- Chamber in which an infrared sensor tells liquid from air, so that pumps stop before air reaches a chromatography column.
- The sensor's holder, of titanium grade 2, screws in from behind: M16 × 1.5 to 7 mm from the mounting face, shoulder at 10.5 mm with an 11 × 1 O-ring, 9 mm tip to 12.5 mm.
- Out of the tip stands a 5 mm quartz rod. Its 90 degree cone begins at 14 mm and ends at 16.5 mm. The cone must be bathed by the flow, and room light kept off it.
- Two 3/16 inch tubes, square to each other, in flat-bottom 5/16-24 UNF ports.
- Seat: a plastic panel with a 14 mm hole; removable from the front with the sensor in.
- 20 bar, 800 ml/min, salt buffers and 1 M caustic. One per system, 120 a year.

Room light is the first worry. Many plastics let some infrared through, so the body is titanium grade 2, which is opaque and stands salt and caustic.

It is a turned body, 42 mm across and 32 mm high. Thread, shoulder, O-ring room and an 11 mm chamber are cut from the back on one axis, so the quartz rod stands in the middle of the chamber with 3 mm of liquid round it. The chamber ends at 19 mm, 2.5 mm beyond the rod's point.

Titanium galls on titanium, so a dry holder could seize in the body. Its thread and the outer rim of its shoulder get a thin coat of PFPE grease with PTFE each time it is screwed in. Both lie outside the O-ring, away from the liquid; the shoulder's inner part is wetted and stays clean, as does the rod.

Both 3 mm port bores enter at 16 mm, level with the cone. Liquid or air therefore washes the very face that turns the light back.

The ports and two M4 screw holes are milled. The screws stand at (−10, 10) and (10, −10), clear of the ports on +x and +y by nearly 4 mm. The front edge carries a 4 mm chamfer.

CAD program (FreeCAD, mm):

```python
"""Air cell."""

import FreeCAD as App
import Part
from FreeCAD import Vector

CLEAR = {2.5: 2.9, 3: 3.4, 4: 4.5, 5: 5.5, 6: 6.6, 10: 11}
PORT_D, PORT_PITCH, PORT_THREAD, PORT_DEPTH = 7.94, 1.058, 7.5, 10  # 5/16-24 UNF flat-bottom port
BORE = 3  # every liquid passage
HEAD_SINK_D = 7.6
CELL_D, CELL_H, CELL_EDGE, CELL_PORT_Z, CELL_CHAMBER = 42, 32, 4, 16, (11, 19)
CELL_SCREW_Z = 26
ELBOW_SCREWS = [(-10, 10), (10, -10)]  # of a cell whose two ports stand square to each other
CELL_THREAD, PROBE_PITCH, PROBE_THREAD, PROBE_SEAT = 16, 1.5, (0.5, 7), 10.5
PROBE_RING, PROBE_GLAND = 1, 0.8  # the O-ring under a sensor's face
OVER = 1  # every drill starts this far outside the mouth
X, Y, Z = Vector(1, 0, 0), Vector(0, 1, 0), Vector(0, 0, 1)


def core(d, pitch):
    """The tap drill."""
    return round(d - pitch + 0.001, 1)


def drilled(origin, normal, d, depth):
    """A drill sunk against the outward normal."""
    return Part.makeCylinder(d / 2, depth + OVER, origin + normal * OVER, normal * -1)


def tapped(origin, normal, d, depth, pitch, floor):
    return [drilled(origin, normal, d, depth), drilled(origin, normal, core(d, pitch), floor)]


def port(origin, normal, passage):
    """A tubing port, with its passage drilled so deep from the mouth."""
    return tapped(origin, normal, PORT_D, PORT_THREAD, PORT_PITCH, PORT_DEPTH) + [
        drilled(origin, normal, BORE, passage)
    ]


def rod(d, z0, z1, edge=0.5):
    """The outside of a plain round length with both edges broken."""
    return [(d / 2 - edge, z0), (d / 2, z0 + edge), (d / 2, z1 - edge), (d / 2 - edge, z1)]


def capped(d, h, edge):
    return rod(d, 0, h)[:2] + rod(d, 0, h, edge)[2:]


CELL_GLAND = (CELL_CHAMBER[0] + 2 * PROBE_RING, PROBE_SEAT + PROBE_GLAND)  # the O-ring's room, round the chamber's mouth
CELL_OUTSIDE, CELL_PASSAGE = capped(CELL_D, CELL_H, CELL_EDGE), CELL_D / 2 - 3


def sensor_seat(origin, normal):
    """Thread, seat, the O-ring's room and the chamber."""
    return tapped(origin, normal, CELL_THREAD, PROBE_THREAD[1] + 1, PROBE_PITCH, PROBE_SEAT) + [
        drilled(origin, normal, *CELL_GLAND),
        drilled(origin, normal, *CELL_CHAMBER),
    ]


def sunk_holes(places, height):
    holes = []
    for x, y in places:
        top = Vector(x, y, height)
        holes.append(drilled(top, Z, CLEAR[4], height + OVER))
        holes.append(drilled(top, Z, HEAD_SINK_D, height - CELL_SCREW_Z))
    return holes


def cell_body(outside, screws):
    """With the sensor's seat behind, and two sunk screw holes."""
    corners = [Vector(r, 0, z) for r, z in outside + [(0, outside[-1][1]), (0, outside[0][1])]]
    section = Part.Face(Part.makePolygon(corners + corners[:1]))
    body = section.revolve(Vector(0, 0, 0), Z, 360)
    for hole in sensor_seat(Vector(0, 0, 0), Z * -1) + sunk_holes(screws, outside[-1][1]):
        body = body.cut(hole)
    return body


cell = cell_body(CELL_OUTSIDE, ELBOW_SCREWS)
for way in (X, Y):
    for hole in port(way * (CELL_D / 2) + Z * CELL_PORT_Z, way, CELL_PASSAGE):
        cell = cell.cut(hole)

result = cell.removeSplitter()
Part.show(result)
```
